- Hides the motor in a robot's forearm, and turns with the hand.
- Datum: lower edge of the elbow cover, on the forearm's axis; z runs toward the hand.
- Elbow cover: 58 mm wide (x) and 56.5 deep at its edge, which reaches 27.5 mm from the axis at the front and 29 at the back. The sleeve turns ±90° against it and must not rub.
- Motor: 47 mm across, to z = 60. It turns with the sleeve.
- Wrist plate: 47 mm across, from z = 60 to 68, with an M3 thread 7 mm deep in its rim at each side, x = ±23.5, z = 64.
- Wrist cover: starts at z = 77.4, 57 mm wide and 59 deep, and turns with the sleeve.
- Fitted over motor and plate from the hand's end, before the hand.
- No load but knocks; indoors.
- 200 a year.

Since it goes on over the end of the arm, the sleeve can be one closed tube, with no seam to open under a knock. It is sintered in PA12 with a 2 mm wall and painted.

The upper end starts 0.8 mm from the elbow cover and is nearly round, 58 x 57 mm, so the two edges still match within 1.5 mm after a quarter turn. From there it swells to 60 mm and ends at 57 x 59 to meet the wrist cover, with a gap of 0.4. Nothing turns at that end, so the gap can be smaller and the shape less round.

Two 9.4 mm bosses stand inward onto the wrist plate's rim. Each has a 6 mm well for a button-head M3 x 8, with 2.5 mm of floor under the head, so 5.5 mm of screw enters the 7 mm thread. The heads lie below the surface, where they can't catch.

Four blind wells, 5.5 mm across, lie near the ends of the sleeve. Nothing goes into them and no need calls for them, so they can be left out.

The part in CadQuery (millimetres):

```python
"""Forearm sleeve. The origin is on the elbow's axis, 72 mm before the brief's datum, and Z runs away from the hand."""

import math
import cadquery as cq

M47_D, M47_LENGTH = 47, 68
M3_CLEAR, M3_COUNTERBORE = 3.4, 6  # ISO 273, ISO 4762
TAIL = 6
WALL = 2
BOSS_D, BOSS_FLOOR = 8.4, 2.5
ELBOW_FORK_DEPTH = 70
WRIST_Z = TAIL - M47_LENGTH - ELBOW_FORK_DEPTH  # from the elbow
WRIST_PLATE = 8
AROUND = 32

ELBOW_SEAM = -72
WRIST_SEAM = -149
FOREARM_ROWS = (  # z, x0, x1, y0, y1, n
    (ELBOW_SEAM - 0.8, -29, 29, -28.5, 28.5, 2.1),
    (-95, -30, 30, -30, 30, 2.1),
    (-125, -30, 30, -30, 30, 2.1),
    (WRIST_SEAM, -28.5, 28.5, -29.5, 29.5, 2.2),
)
SLEEVE_WELLS = [(y, z) for y in (-26.5, 26.5) for z in (-79, -138)]


def evened(rows, step):
    """Rows at even steps, on curves that pass through the given ones and never overshoot them."""
    rows = sorted(rows)
    steps = [math.hypot(b[0] - a[0], max(abs(v - u) for u, v in zip(a[1:5], b[1:5]))) for a, b in zip(rows, rows[1:])]
    rates = [[(v - u) / h for u, v in zip(a, b)] for a, b, h in zip(rows, rows[1:], steps)]
    slopes = [rates[0], *([2 * p * q / (p + q) if p * q > 0 else 0 for p, q in zip(a, b)] for a, b in zip(rates, rates[1:])), rates[-1]]
    run = [0]
    for h in steps:
        run.append(run[-1] + h)
    count, out = max(round(sum(steps) / step), 5), []
    for s in (run[-1] * i / count for i in range(count + 1)):
        k = min(sum(r <= s for r in run), len(steps)) - 1
        t, h = (s - run[k]) / steps[k], steps[k]
        out.append([(1 + 2 * t) * (1 - t) ** 2 * a + t * (1 - t) ** 2 * h * p + t * t * (3 - 2 * t) * b + t * t * (t - 1) * h * q
                    for a, b, p, q in zip(rows[k], rows[k + 1], slopes[k], slopes[k + 1])])
    return out


def girth(z, x0, x1, y0, y1, n):
    """Points round one row."""
    points = []
    for k in range(AROUND):
        angle = math.radians(360 * k / AROUND + 45)
        u, v = math.cos(angle), math.sin(angle)
        reach = (abs(u) ** n + abs(v) ** n) ** (-1 / n)
        points.append(cq.Vector((x0 + x1) / 2 + (x1 - x0) / 2 * u * reach, (y0 + y1) / 2 + (y1 - y0) / 2 * v * reach, z))
    return points


def hoop(points):
    way = ((points[1] - points[-1]) * 8 - points[2] + points[-2]) * (1 / 12)
    edge = cq.Edge.makeSpline([*points, points[0]], tangents=[way, way], parameters=list(range(AROUND + 1)), scale=False)
    return cq.Wire.assembleEdges([edge])


def inset(rows, wall):
    """The rows of the room inside a wall. It runs out past each end."""
    fine = evened(rows, 0.25)
    first, last = fine[0][0] - 0.6, fine[-1][0] + 0.6
    room = []
    for z in (first + (last - first) * (1 - math.cos(math.pi * k / 120)) / 2 for k in range(121)):
        here = min(fine, key=lambda row: abs(row[0] - z))
        near = [(row, math.sqrt(wall ** 2 - (row[0] - z) ** 2)) for row in fine if abs(row[0] - z) < wall] or [(here, wall)]
        room.append((z, *[way * min(way * row[k] - reach for row, reach in near) for k, way in ((1, -1), (2, 1), (3, -1), (4, 1))], here[5]))
    return room


def body(rows, step):
    """The solid through the rows."""
    return cq.Workplane(obj=cq.Solid.makeLoft([hoop(girth(*row)) for row in evened(rows, step)]))


def well_posts(x, d, length):
    return cq.Workplane("YZ", origin=(x, 0, 0)).pushPoints(SLEEVE_WELLS).circle(d / 2).extrude(length)


def screw_post(side, lift, d, length):
    """A cylinder on a sleeve screw's axis, drawn outwards from the wrist motor's side."""
    origin = (side * (M47_D / 2 + lift), 0, WRIST_Z - WRIST_PLATE / 2)
    return cq.Workplane("YZ", origin=origin).circle(d / 2).extrude(side * length)


# The room leaves the bosses that stand in it
room = body(inset(FOREARM_ROWS, WALL), 14).cut(well_posts(9.5 - 1.5, 8, 20))
for side in (1, -1):
    room = room.cut(screw_post(side, 0, BOSS_D + 1, 20))

sleeve = body(FOREARM_ROWS, 14).cut(room)

# Counterbored screw holes: clearance below the head, the head's room above
for side in (1, -1):
    sleeve = sleeve.cut(screw_post(side, -1, M3_CLEAR, BOSS_FLOOR + 1))
    sleeve = sleeve.cut(screw_post(side, BOSS_FLOOR, M3_COUNTERBORE, 90))

result = sleeve.cut(well_posts(9.5, 5.5, 20))
```
